Design the aileron for a UAV of 3 m span. One design has to fit both wings, so we need 48 a year.

Datum: the hinge line, and the aileron's inboard end. The flap ends 3 inboard of that; the wing tip begins 459 outboard. The rear spar's face is 12 ahead of the hinge, and the wing's trailing edge 68 behind it. The flat underside passes 8.8 below the hinge.

Three lugs, 5.4 wide, stand at 39, 209 and 419. Each ends in a radius of 4.5 about the hinge, and its foot, 22 long, stands 2 proud of the spar's face. Only the middle one is to locate the aileron sideways. A 4 mm rod through them turns with the aileron; a 2 mm pin crosses it at 7. The servo's horn is a 3 mm plate at 293.5, whose foot fills 6 to 30 behind the hinge.

Travel is 20 degrees each way. Air at 35 m/s asks 0.5 N·m; a stalled servo gives 3.6. Keep it light: it sits far out and behind the hinge.

Because one design serves both wings, the section is symmetric: a round nose of 8.5 radius about the hinge, and two flats that close to 1 mm at the trailing edge. The nose turns 3.5 clear of the spar and 1.5 clear of the lugs' feet.

Lightness asks for a hollow body, so it is laser-sintered in PA12 with walls of 0.9. The hollow is open at both ends and no wall crosses it, so the powder runs out; the ends are capped afterwards.

The length is 458. The notch for the middle lug is 6 wide, which leaves 0.6 of play. The other two are 9 wide and never touch their lugs. The nose is solid beside every notch and for 14 at the inboard end, where the pin's hole crosses. The rod's bore is 4.3, with funnels that lead the rod in. The horn sits in a slot of 3.3 through a solid block, which passes the servo's torque into both flats. The outside is painted.

The model, in build123d:

```python
"""Aileron. Z runs along the hinge line from the inboard end, X aft; NEST then tilts the whole piece 41.7 degrees about X for the printer."""

import math
from functools import cache
from build123d import *

CUT = Mode.SUBTRACT
SIDES = (1, -1)  # the two flats, or the two ends
BOND = 0.15  # glue line
WING_Z = 607
WING_TE = 1053
RIB_T = 4
RIB_Y = (168, 344, 452, 546, 640, 780, 920, 1050, 1180, 1288, 1396)
AILERON_RIB = 8
HINGE_X, HINGE_Z, HINGE_R, HINGE_WIRE = 985, 615.8, 8.5, 4
AILERON = (941, 1399)
HINGE_Y = {"inner flap": (215, 300), "outer flap": (500, 730, 900), "aileron": (980, 1150, 1360)}
LOCATING_LUGS = (500, 1150)
NOTCH_W = (6, 9)
CROSS_PIN, CROSS_PIN_Y = (2, 16), {"inner flap": 340, "outer flap": 460, "aileron": 948}
SURFACE_WALL = 0.9
NEST = Rot(41.7, 0, 0)  # long pieces lie across the printer's room
ARM_TOP = 16
WING_HORN_T = 3
SERVO_FRAME = (-57, 37, -36, 28)


def block(x0, x1, y0, y1, z0, z1):
    return Solid.make_box(abs(x1 - x0), abs(y1 - y0), abs(z1 - z0), Plane((min(x0, x1), min(y0, y1), min(z0, z1))))


def rod(a, b, d):
    way = Vector(b) - Vector(a)
    return Solid.make_cylinder(d / 2, way.length, Plane(a, z_dir=way))


def peg(at, d, z0, z1):
    """A cylinder along the Z of a place."""
    return at * rod((0, 0, z0), (0, 0, z1), d)


def outline(corners):
    """A face through corners (u, v) or (u, v, radius)."""
    face = Face(Wire.make_polygon([c[:2] for c in corners]))
    for u, v, radius in (c for c in corners if len(c) > 2):
        face = face.fillet_2d(radius, [face.vertices().sort_by_distance((u, v, 0))[0]])
    return face if face.normal_at().Z > 0 else -face


def rotor(profile):
    """The solid that a profile of (radius, z) sweeps about Z."""
    return Solid.revolve(Plane.XZ * outline(profile), 360, Axis.Z)


WING_SURFACE = (HINGE_R,) * 2, (math.hypot(WING_TE - HINGE_X, HINGE_Z - WING_Z),) * 2  # radii and chords
WING_HORN_SLOT = (6, 30, WING_HORN_T)


def wedge(z, radius, chord, inset=0.0):
    """A control surface's section: a round nose and two flats."""
    slope = math.asin((radius - 0.5) / chord)
    r, end = radius - inset, min(chord, (radius - inset - 0.6) / math.sin(slope))
    nose, tail = ([Vector(x, s * y, z) for s in SIDES] for x, y in ((r * math.sin(slope), r * math.cos(slope)), (end, 0.5)))
    return Wire([Edge.make_three_point_arc(nose[0], (-r, 0, z), nose[1]), *Wire.make_polygon([nose[1], tail[1], tail[0], nose[0]], close=False).edges()])


def funnel(z, way, bore, size):
    return rotor([(0, z - way * 0.01), (bore / 2 + size, z - way * 0.01), (bore / 2 - 0.1, z + way * size), (0, z + way * size)])


def surface_body(z0, z1, radii, chords, inset=0.0):
    return Solid.make_loft([wedge(z, r, c, inset) for z, r, c in zip((z0, z1), radii, chords)], ruled=True)


def surface(z0, z1, radii, chords, bore, notches, horn_z=None, slot=None, within=None, pin_z=None, at=Location()):
    """A hollow control surface on its hinge wire, with notches (z, width) for the lugs, funnels that lead the wire in, and a slot for the horn. No wall crosses its hollow."""
    whole, room = (surface_body(z0, z1, radii, chords, inset) for inset in (0, SURFACE_WALL))
    across = lambda z, half, reach: block(-20, reach, -20, 20, z - half, z + half)
    knuckles = [*[(z, 14 if within or (pin_z and abs(pin_z - z) < 10) else 6) for z in (z0, z1)], *[(z, width / 2 + 4) for z, width in notches]]
    walls = [across(z, half, radii[0] + 0.5) for z, half in knuckles]
    cuts = [peg(Pos(), bore, z0 - 1, z1 + 1), *[across(z, width / 2, 0.75 * radii[0] + 0.3) for z, width in notches]]
    if slot:
        knuckles.append((horn_z, 4))
        walls.append(across(horn_z, 4, slot[1] + 3))
        cuts.append(block(*slot[:2], -20, 20, horn_z - slot[2] / 2 - BOND, horn_z + slot[2] / 2 + BOND))
    funnels = [funnel(z + s * half, -s, bore, 1.4) for z, half in knuckles for s in SIDES if z0 < z + s * half < z1]
    funnels += [funnel(z, way, bore, 0.6) for z, way in ((z0, 1), (z1, -1), *[(z + s * width / 2, s) for z, width in notches for s in SIDES])]
    with BuildPart() as piece:
        add(at * (whole & within if within else whole))
        add(at * room.cut(*walls), mode=CUT)
        add([at * cut for cut in cuts], mode=CUT)
        add([at * cut for cut in funnels], mode=CUT)
        if pin_z:
            add(at * rod((0, -12, pin_z), (0, 12, pin_z), CROSS_PIN[0] + 2 * BOND), mode=CUT)
    return piece.part


def servo_y(rib):
    """The tabs of the servo whose frame butts on that rib."""
    return RIB_Y[rib] + RIB_T - SERVO_FRAME[2]


def horn_y(rib):
    return servo_y(rib) + ARM_TOP - WING_HORN_T / 2


def wing_surface(span, name, rib=None, at=Location()):
    notches = [(y - span[0], NOTCH_W[y not in LOCATING_LUGS]) for y in HINGE_Y[name]]
    return surface(0, span[1] - span[0], *WING_SURFACE, HINGE_WIRE + 0.3, notches, rib and horn_y(rib) - span[0], rib and WING_HORN_SLOT,
                   pin_z=CROSS_PIN_Y[name] - span[0], at=at)


@cache
def make_aileron():
    return wing_surface(AILERON, "aileron", AILERON_RIB, NEST)


result = make_aileron()
```
